Each end of an arm's lift link has a fork made of two upright steel plates, 10 mm thick and 90 mm high, with their inner faces 91 mm apart. Design the crosspiece that joins the two plates.

The link itself is a 90 mm square aluminium profile, sawn off square. Its end lies 105 mm from the pivot axis at one end and 89 mm at the other, and the crosspiece must set that distance and take the link's thrust. As the link swings, fixed parts inside the fork reach 72 mm out from the pivot axis at the first end and 64 mm at the second.

In the worst case a folded arm and the tool's reaction twist the fork with 580 Nm about the link's length. The pin's eyes, 101 mm apart between plate centres, take this as opposite vertical forces. Forty pieces a year; the same piece should serve both ends.

Twisting tries to slide one fork plate up and the other down, so the crosspiece works as a short, deep beam between them. A plain rectangle is enough: 91 x 80 x 20 mm, laser-cut from S355.

The plates' opposite forces are 580 / 0.101 = 5.7 kN. Over half the 91 mm span that is 261 Nm, and across the 80 mm depth it gives 12 MPa.

At 80 mm it is 10 mm lower than the plates, which leaves a 5 mm ledge above and below. It is welded on the pivot's side only. The other face stays clean and flat, so the profile butts squarely on it, and the pivot eyes are reamed from that face to set the link's length.

With 20 mm of thickness, the face towards the pivot is 69 mm from the axis at the shorter end, clear of the fixed parts at 64.

CAD program (build123d, mm):

```python
"""Fork bridge."""

import math
from build123d import *

shim_t = 0.5
link = 90
fork_half, bridge_h, bridge_t = link / 2 + shim_t, 80, 20  # a bridge joins each pair of end plates to a fork, and butts on the profile's end
UP = (0, 0, 1)


def outline(*corners):
    """A face through corners (x, y), or (x, y, radius) where they are rounded."""
    points, ends = [Vector(c[0], c[1]) for c in corners], []
    with BuildSketch() as sketch:
        with BuildLine():
            for k, corner in enumerate(corners):
                here = points[k]
                if len(corner) == 2:
                    ends.append((here, here))
                    continue
                back, on = (points[k - 1] - here).normalized(), (points[(k + 1) % len(points)] - here).normalized()
                half = math.acos(back.dot(on)) / 2
                leg = corner[2] / math.tan(half)
                ends.append((here + back * leg, here + on * leg))
                ThreePointArc(ends[-1][0], here + (back + on).normalized() * (corner[2] / math.sin(half) - corner[2]), ends[-1][1])
            for (_, a), (b, _) in zip(ends, ends[1:] + ends[:1]):
                if (b - a).length > 1e-6:
                    Line(a, b)
        make_face()
    return sketch.sketch


def rectangle(x0, x1, y0, y1, r=0):
    return outline(*[(x, y, r) if r else (x, y) for x, y in ((x0, y0), (x1, y0), (x1, y1), (x0, y1))])


def centred(w, h, r=0):
    return rectangle(-w / 2, w / 2, -h / 2, h / 2, r)


def pad(face, height, z=0, mode=Mode.ADD):
    extrude(face.moved(Location((0, 0, z))), height, UP, mode=mode)


with BuildPart() as part:
    pad(centred(2 * fork_half, bridge_h), bridge_t)

result = part.part
```
